In a residual current device, a swinging copper arm closes each pole on a fixed contact. This part is the arm's contact face. The datum is the middle of the underside of the arm's nose.

- The underside is 6.7 mm long, with a 0.75 mm corner radius at its free end, and 3 mm wide.
- The fixed contact is a flat silver-alloy square of 4 × 4 mm. With the arm open it lies parallel, 5.8 mm below the datum, its centre 0.65 mm toward the arm's free end.
- At least 4 mm of open gap must remain.
- The arm has turned by about 10 degrees when the contacts touch, and turns back to about 3 degrees as the spring takes up.
- Contact force is about 12 N; current is 80 A.
- It must resist welding and arc wear in still, dry air.
- Four per consumer unit, 200,000 a year.

The faces meet at about 10 degrees, so a flat tip would land on its edge. I crown the face to a 6 mm radius along the arm. The touch point then lies 6 × sin 10° = 1 mm from the tip's middle, well inside its half length of 2.5 mm, and rolls as the spring takes up.

Silver tin oxide resists welding better than plain silver. The shape is one constant profile, so it can be pressed from powder and sintered with little silver wasted.

The tip is 5 mm long, which keeps it just clear of the arm's rounded end, and as wide as the arm at 3 mm. It is 1.2 mm thick at the crown, which leaves 5.8 - 1.2 = 4.6 mm of open gap, and 0.65 mm at its ends. The flat back is resistance-brazed to the copper. Braze hardly wets silver tin oxide, so the tip's rear 0.2 mm is fine silver, pressed and sintered in one piece with the rest. That leaves 1 mm of silver tin oxide at the crown and 0.45 mm at the ends.

CAD program (FreeCAD, mm):

```python
"""Moving tip. Its back lies on Y = 0; the crowned face rolls on the fixed tip.
The rear 0.2 is fine silver for the braze, the rest silver tin oxide, sintered in one piece."""

import FreeCAD as App
import Part
from FreeCAD import Vector

MOVING_TIP = (5, 1.2, 6)  # long, thick, radius of its face
arm_t = 3

length, t, radius = MOVING_TIP
block = Part.makeBox(length, 2 * t, arm_t, Vector(-length / 2, -2 * t, -arm_t / 2))
crown = Part.makeCylinder(radius, arm_t, Vector(0, radius - t, -arm_t / 2))
tip = block.common(crown)

result = tip
Part.show(result)
```
